An operator's console hangs behind a cabinet on a walk-behind machine. This part closes its back and underside. Datum: mid-plane x, ground z, b = distance behind the cabinet.

- Console sides: inner faces at x ±141, leaning in at b 207 by 10.7° above z 654. Their edges run from b 207 at z 593 to b 173 at z 525, then level to the cabinet. They are joined to this part for good.
- The top cover laps down outside it, at b 207, to z 709.
- Ultrasonic unit: heads 30 across at x ±24, z 670; M4 at x ±52.
- Loudspeaker: 144 × 50, cone 92 × 42, M4 at ±65, facing the operator's legs.
- Inside, on the underside: terminal block, M4 at x ±64, b 57.
- Cable conduit: grommet 28 at x 110, b 57.
- Two drop sensors below at x ±100, b 122, turned 28° outward from straight back: M3 at ±12, cable 3.
- 400 a year, splash-proof.

Back, slope and underside follow the sides' edges, so one sheet with two bends covers all three and leaves no seam for splashes. It is 2 mm S235, lasered flat, then bent and welded between the sides.

At 281.9 wide it has about 0.1 mm a side, a close fit for welding. Above z 652 the edges taper by 11°, slightly ahead of the sides, so the gap grows to about 0.8 mm a side at the top, which a weld on 2 mm sheet still bridges. The top edge ends at z 715, so the cover's skirt laps it by 6 mm and water runs down outside.

The loudspeaker goes on the slope, where five slots, 4 mm wide, let the sound out. The ultrasonic heads get 30.5 mm holes in the upright face.

Terminal block, speaker and ultrasonic unit have their own threads, so 4.5 mm clearance holes do. The drop sensors have none: their M3 holes are sized for clinch nuts, on lines turned by 28°, with an 8 mm cable hole between.

The model, in build123d:

```python
"""Console back. x and z are the brief's; y runs forward, and the cabinet's rear face lies at y = -413, so b = -413 - y."""

import math
from build123d import *

CUT = Mode.SUBTRACT


def sin(degrees):
    return math.sin(math.radians(degrees))


def cos(degrees):
    return math.cos(math.radians(degrees))


def tan(degrees):
    return math.tan(math.radians(degrees))


def corner(before, here, after, radius):
    """Start, middle and end of the arc that rounds a corner."""
    a, b = (before - here).normalized(), (after - here).normalized()
    half = a.get_angle(b) / 2
    return here + a * (radius / tan(half)), here + (a + b).normalized() * (radius / sin(half) - radius), here + b * (radius / tan(half))


def rounded_path(corners, closed=False):
    """A wire through corners (u, v) or (u, v, radius)."""
    spots, runs = [Vector(c[0], c[1]) for c in corners], []
    for k, c in enumerate(corners):
        runs.append(corner(spots[k - 1], spots[k], spots[(k + 1) % len(spots)], c[2]) if len(c) > 2 and c[2] > 0 else (spots[k],))
    edges = []
    for k, run in enumerate(runs):
        if len(run) == 3:
            edges.append(Edge.make_three_point_arc(*run))
        following = runs[(k + 1) % len(runs)][0]
        if (closed or k + 1 < len(runs)) and (following - run[-1]).length > 1e-5:
            edges.append(Edge.make_line(run[-1], following))
    return Wire(edges)


def outline(corners):
    """A face inside corners (u, v) or (u, v, radius)."""
    area = sum(a[0] * b[1] - b[0] * a[1] for a, b in zip(corners, [*corners[1:], corners[0]]))
    return Face(rounded_path(corners if area > 0 else corners[::-1], closed=True))


def both_sides(corners):
    """The right half of a symmetric outline, completed by its mirror image."""
    return [*corners, *[(-c[0], *c[1:]) for c in corners[::-1] if c[0]]]


def shifted(corners, left):
    """An open line of corners moved sideways to its left, with the radii to match."""
    spots = [Vector(c[0], c[1]) for c in corners]
    normals = [Vector(0, 0, 1).cross(b - a).normalized() for a, b in zip(spots, spots[1:])]
    moved = []
    for c, p, a, b in zip(corners, spots, [normals[0], *normals], [*normals, normals[-1]]):
        q = p + (a + b) * (left / (1 + a.dot(b)))
        moved.append((q.X, q.Y, c[2] - math.copysign(1, a.cross(b).Z) * left) if len(c) > 2 else (q.X, q.Y))
    return moved


def strip(corners, thickness):
    """The section of a bent sheet that lies to the left of a line of corners. A corner without a radius gets the brake's: one thickness inside."""
    line = [corners[0]]
    for a, b, c in zip(corners, corners[1:], corners[2:]):
        turns_left = (b[0] - a[0]) * (c[1] - b[1]) - (b[1] - a[1]) * (c[0] - b[0]) > 0
        line.append(b if len(b) > 2 else (*b, thickness * (2 if turns_left else 1)))
    line.append(corners[-1])
    return outline(line + shifted(line, thickness)[::-1])


def across_x(x):
    """A sketch plane with y and z as its axes."""
    return Plane.YZ.offset(x)


def across_y(y):
    """A sketch plane with x and z as its axes, that extrudes toward the rear."""
    return Plane.XZ.offset(-y)


def level(z):
    return Plane.XY.offset(z)


def prism(plane, face, length, mode=Mode.ADD, both=False):
    """Extrudes a face from a plane, in the part that is being built."""
    return extrude(plane * face, length, dir=plane.z_dir, both=both, mode=mode)


def rod(plane, spots, d, length, mode=Mode.ADD):
    """Cylinders that stand on a plane."""
    add([Solid.make_cylinder(d / 2, abs(length), Plane(plane.from_local_coords((*s, min(length, 0))), z_dir=plane.z_dir)) for s in spots], mode=mode)


def holes(plane, spots, d, reach=8):
    """Holes through the wall that lies at a plane."""
    rod(plane.offset(-reach), spots, d, 2 * reach, CUT)


def pad(u, v, width, height, radius=0):
    """A rectangle about (u, v)."""
    return outline([(u + a * width / 2, v + b * height / 2, radius) for a, b in ((-1, -1), (1, -1), (1, 1), (-1, 1))])


def grid(us, vs):
    return [(u, v) for v in vs for u in us]


def pair(u):
    return (u, -u)


def about(centre, spots):
    return [(centre[0] + u, centre[1] + v) for u, v in spots]


CLEAR = {3: 3.4, 4: 4.5, 5: 5.5, 6: 6.6, 8: 9}
CLINCH_HOLE = {3: 4.2, 4: 5.4, 5: 6.4, 6: 8.7}
REAR = -413  # the cabinet's rear face, where b is 0
THIN = 2
CABLE_HOLE = 8
CORNER_HOLES = grid(pair(12), [0])
SIDE_LEAN = 11
CONSOLE_REAR, TOP_HALF, CONSOLE_LOW, SEAM_LOW = -620, 124, 525, 709
BEVEL = [(CONSOLE_REAR, 593), (CONSOLE_REAR + 34, CONSOLE_LOW)]
KNEE_W = -100
CONSOLE_HALF = TOP_HALF + (-THIN - KNEE_W) * tan(SIDE_LEAN)
SONAR_Z, SONAR_X, SONAR_D, SONAR_SCREW_X = 670, 24, 30, 52
BEVEL_FACE = Plane((0, (BEVEL[0][0] + BEVEL[1][0]) / 2, (BEVEL[0][1] + BEVEL[1][1]) / 2), x_dir=(1, 0, 0), z_dir=(0, BEVEL[1][1] - BEVEL[0][1], BEVEL[0][0] - BEVEL[1][0]))
SPEAKER_SCREWS = grid(pair(65), [0])
CONDUIT_TOP = (110, -470)
CONDUIT_HOLE = 28
TERMINALS_AT = (0, -470)
REAR_SENSORS = [Plane((s * 100, -535, CONSOLE_LOW), x_dir=(s * sin(28), -cos(28), 0)) for s in (1, -1)]  # their x axes run 28 degrees outward from straight back

half = CONSOLE_HALF - THIN - 0.1
top = SEAM_LOW + 6
with BuildPart() as part:
    prism(across_x(-half), strip([(CONSOLE_REAR, top), *BEVEL, (REAR - 1, CONSOLE_LOW)], THIN), 2 * half)
    prism(across_y(REAR), outline(both_sides([(half, 500), (half, 652), (half - (top - 652) * tan(SIDE_LEAN), top)])), 300, Mode.INTERSECT)
    face = across_y(CONSOLE_REAR)
    holes(face, grid(pair(SONAR_X), [SONAR_Z]), SONAR_D + 0.5)
    holes(face, grid(pair(SONAR_SCREW_X), [SONAR_Z]), CLEAR[4])
    holes(BEVEL_FACE, SPEAKER_SCREWS, CLEAR[4])
    for v in range(-18, 19, 9):
        prism(BEVEL_FACE, pad(0, v, 84 - abs(v), 4, 2), -THIN, CUT)
    holes(level(CONSOLE_LOW), [CONDUIT_TOP], CONDUIT_HOLE)
    for plane in REAR_SENSORS:
        holes(plane, CORNER_HOLES, CLINCH_HOLE[3], 4)
        holes(plane, [(0, 0)], CABLE_HOLE, 4)
    holes(level(CONSOLE_LOW), about(TERMINALS_AT, grid(pair(64), [0])), CLEAR[4])

result = part.part
```
